A dispenser's volume slider clamps through a slot in the pump's sleeve. This part, inside the sleeve, gives it 46 exact positions.

Heights are from the sleeve's lower end, distances from its axis, sides as seen from outside.
- **Sleeve:** bore 41.8 mm at the bottom, widening 0.6° a side, above a floor 2 mm thick; slot 5 mm wide, from 4 to 108 mm high.
- **Slider:** its bolt stands from 10.5 to 95.1 mm, in steps of 1.88 mm. Tongues reach 5 mm below and 6.5 mm above it, and must stop at both ends of the range.
- **Inner half:** 12 mm wide, with seven pointed teeth, 0.76 mm high, on a face at 18.5 mm. It has none from 4 mm left to 2.5 mm right of the slot's centre.
- **Pointer:** toes at 18.7 to 19.6 mm slide behind your part, up to 3.8 mm left.

A 35 mm ring passes inside. The slider pushes down with 30 N and clamps with 175 N. Steamed at 121 °C; 20,000 a year.

Each step of the slider needs its own tooth gap, and the load must reach the sleeve. I mould a flat strip of PP with 30% glass, whose low shrinkage helps to keep the pitch true over 100 mm. Its teeth are in the mould's core.

There are 53 pointed teeth, 1.88 mm apart: seven more than the positions, so that the slider's seven teeth are enclosed at both ends. Sloping flanks draw it onto the nearest position. Under 30 N they push apart with 30 × 0.89/0.76 = 35 N, far less than the clamp's 175 N.

A 5 mm slot runs from 5.5 to 101.6 mm, and its ends stop the tongues. Left of it, a smooth rebate gives the pointer's toes a track.

The back follows the sleeve's bore. A lower lug, 0.3 mm tight, sits on the end of the sleeve's slot and takes the load at 30/(5 × 2.4) = 2.5 MPa. The upper lug has 1 mm of room lengthwise, and the strip ends 0.3 mm above the sleeve's floor, so the lower lug alone sets the height.

CAD program (build123d, mm):

```python
"""Toothed rail."""

import math
from build123d import *

DRAFT = 0.6
SLOPE = math.tan(math.radians(DRAFT))
WALL = 2
PLAY = 0.3  # moulded running fits, on the diameter
TIGHT = 0.08  # fits that a bead, pocket or clamp also holds, on the diameter
SQUEEZE = 0.3
BORE = 18.4
LEAST_ML = 2.5
MOST_ML = 25
STEP_ML = 0.5
PER_ML = 1000 / (math.pi / 4 * BORE**2)
SLEEVE_R = 24.2
SLEEVE_BORE_R = 20.9
SLOT_W, SLOT_FROM, SLOT_TO = 5, 4, 108
SCALE_H = 17.5
TRACK_HALF, TRACK_X, TRACK_H, TOOTH_H, TOOTH_TOP, END_ROOM = 6, 19.3, 116, 0.8, 0.1, 1
SLIDER_HALF = 7
TONGUE_DOWN = 5
TONGUE_UP = 6.5
REBATE_X = 19.7
REBATE_Y = 4
TOOTH = STEP_ML * PER_ML
SLIDER_LOW = SCALE_H - SLIDER_HALF
SLIDER_HIGH = SLIDER_LOW + (MOST_ML - LEAST_ML) * PER_ML
UP = (Align.CENTER, Align.CENTER, Align.MIN)


def outline(points, on=Plane.XY):
    """A face through (x, y) or (x, y, corner radius) points."""
    clockwise = sum((b[0] - a[0]) * (b[1] + a[1]) for a, b in zip(points, (*points[1:], points[0]))) > 0
    with BuildSketch(on) as sketch:
        Polygon(*[p[:2] for p in points[::-1 if clockwise else 1]], align=None)
        for x, y, *radius in points:
            if radius:
                fillet(sketch.vertices().sort_by_distance((x, y, 0))[0], *radius)
    return sketch.sketch


def spin(*points, on=Plane.XZ, mode=Mode.ADD):
    """Revolves an outline of (radius, height) points."""
    return revolve(outline(points, on), Axis(on.origin, on.y_dir), mode=mode)


def prism(*points, half, mode=Mode.ADD):
    """Extrudes an outline of (x, z) points to both sides."""
    return extrude(outline(points, Plane.XZ.offset(-half)), 2 * half, mode=mode)


def sleeve_bore(z):
    return SLEEVE_BORE_R + z * SLOPE


def teeth(heights, root, way):
    """Points of a row of pointed teeth, one division apart, that stand from x = root; they draw the slider onto the nearest position."""
    tip = root + way * TOOTH_H * (1 - TOOTH_TOP / TOOTH)
    return [(root, heights[0] - TOOTH / 2), *[(x, z + dz) for z in heights for x, dz in ((tip, -TOOTH_TOP / 2), (tip, TOOTH_TOP / 2), (root, TOOTH / 2))]]


heights = [SLIDER_LOW + (n + 0.5) * TOOTH for n in range(-4, round((MOST_ML - LEAST_ML) / STEP_ML) + 4)]
foot, low, high = WALL + PLAY, SLIDER_LOW - TONGUE_DOWN, SLIDER_HIGH + TONGUE_UP
with BuildPart() as part:
    prism((TRACK_X, foot), *teeth(heights, TRACK_X, -1), (TRACK_X, TRACK_H), (SLEEVE_R, TRACK_H), (SLEEVE_R, foot), half=TRACK_HALF)
    spin((0, 0), (sleeve_bore(0), 0), (sleeve_bore(TRACK_H), TRACK_H), (0, TRACK_H), mode=Mode.INTERSECT)
    # The lower lug carries the slider's load on the end of the sleeve's slot; the upper one has room along the slot
    for start, end, fit in ((SLOT_FROM, low, SQUEEZE), (high + WALL, SLOT_TO - END_ROOM, TIGHT)):
        prism((TRACK_X + 1, start), (TRACK_X + 4, start), (TRACK_X + 4, end), (TRACK_X + 1, end), half=(SLOT_W + fit) / 2)
    with Locations((TRACK_X, 0, low)):
        Box(12, SLOT_W, high - low, align=UP, mode=Mode.SUBTRACT)
    # The pointer's toes run in this smooth rebate
    with Locations((REBATE_X, 0, low - PLAY)):
        Box(WALL, REBATE_Y, high - low + 2 * PLAY, align=(Align.MAX, Align.MAX, Align.MIN), mode=Mode.SUBTRACT)

result = part.part
```
